Two flat links of a folding frame cross at mid-length and must turn on each other like scissors. The frame spaces the wheels of a pastry cutter.

- Both links are 1.6 mm thick, within 0.02 mm. The upper has a 4.1 mm hole and the lower a 3.1 mm hole on the same centre.
- The joint is fast in the lower link. The upper link turns on it through about 118° and must never be clamped, yet may have no more than 0.25 mm of end play.
- The lower link's underside travels 1.5 mm above other parts of the tool, so whatever hangs below must clear them.
- The joint is never taken apart. It is washed with the tool and meets flour and butter.
- Each tool has four, which makes 200,000 a year.

The two hole sizes suit a shoulder rivet. Its 4 mm shoulder carries the upper link and seats on the lower one, and its 3 mm tail is rolled over beneath. The rolling force then goes through the lower link alone.

The shoulder is 1.75 mm long, 0.15 mm more than the link it carries. Cold heading varies that length by 0.07 mm and the strip by 0.02 mm, so end play lies between 0.06 and 0.24 mm. The 0.15 mm radius under the head takes up to 0.04 mm of it with the link centred, which still leaves the link free.

The tail has a 2 mm hollow, so it rolls out easily to 5 mm across. It hangs 0.7 mm below the link and clears the parts beneath by 0.8 mm. The domed head is 6 mm across. Soft 304 wire heads and rolls well and resists washing.

CAD program (CadQuery, mm):

```python
"""Crossing rivet."""

import math

import cadquery as cq

SHOULDER_D = 4
TAIL_D = 3
CROSSING_PLAY = 0.15  # a shoulder is this much longer than its stack
LINK_T = 1.6
HEAD_D, HEAD_H, HEAD_RIM = 6, 1.4, 0.6
ROLL_D, ROLL_H, HOLLOW_D = 5, 0.7, 2  # rolled tail
HOLLOW_IN, HOLLOW_CONE = 0.4, 0.4  # the hollow's reach into the joint
MOUTH_R = 0.4
NECK_R, LEAD_IN = 0.15, 0.1  # under the head, and at the end of the shoulder


def rings(z):
    """Selects the round edges about the axis at height z."""
    return cq.selectors.BoxSelector((-0.1, -0.1, z - 0.01), (0.1, 0.1, z + 0.01))


def hollow(part, grip, roll_h, d):
    """Rounds a rivet's rolled end and sinks the hollow into it."""
    top = HOLLOW_IN - grip
    bore = (
        cq.Workplane("XZ")
        .polyline([(0, -grip - roll_h), (d / 2, -grip - roll_h), (d / 2, top), (0, top + HOLLOW_CONE)])
        .close()
        .revolve(360, (0, 0, 0), (0, 1, 0))
    )
    return (
        part.faces("<Z").edges().fillet(0.9 * roll_h)
        .cut(bore)
        .faces("<Z").edges(cq.selectors.RadiusNthSelector(0)).fillet(MOUTH_R)
    )


shoulder = LINK_T + CROSSING_PLAY
held = LINK_T

# domed head
rise = HEAD_H - HEAD_RIM
dome_r = ((HEAD_D / 2) ** 2 + rise**2) / (2 * rise)
dome_mid = (HEAD_D / 4, HEAD_H - dome_r + math.sqrt(dome_r**2 - (HEAD_D / 4) ** 2))
head = (
    cq.Workplane("XZ")
    .lineTo(HEAD_D / 2, 0)
    .lineTo(HEAD_D / 2, HEAD_RIM)
    .threePointArc(dome_mid, (0, HEAD_H))
    .close()
    .revolve(360, (0, 0, 0), (0, 1, 0))
    .edges(rings(HEAD_RIM))
    .fillet(HEAD_RIM)
)

rivet = (
    head.union(cq.Workplane("XY").circle(SHOULDER_D / 2).extrude(-shoulder))
    .edges(rings(0)).edges(cq.selectors.RadiusNthSelector(0)).fillet(NECK_R)
    .faces("<Z").edges().chamfer(LEAD_IN)
    .union(cq.Workplane("XY").circle(TAIL_D / 2).extrude(-shoulder - held))
    .union(cq.Workplane("XY", origin=(0, 0, -shoulder - held)).circle(ROLL_D / 2).extrude(-ROLL_H))
)

result = hollow(rivet, shoulder + held, ROLL_H, HOLLOW_D)
```
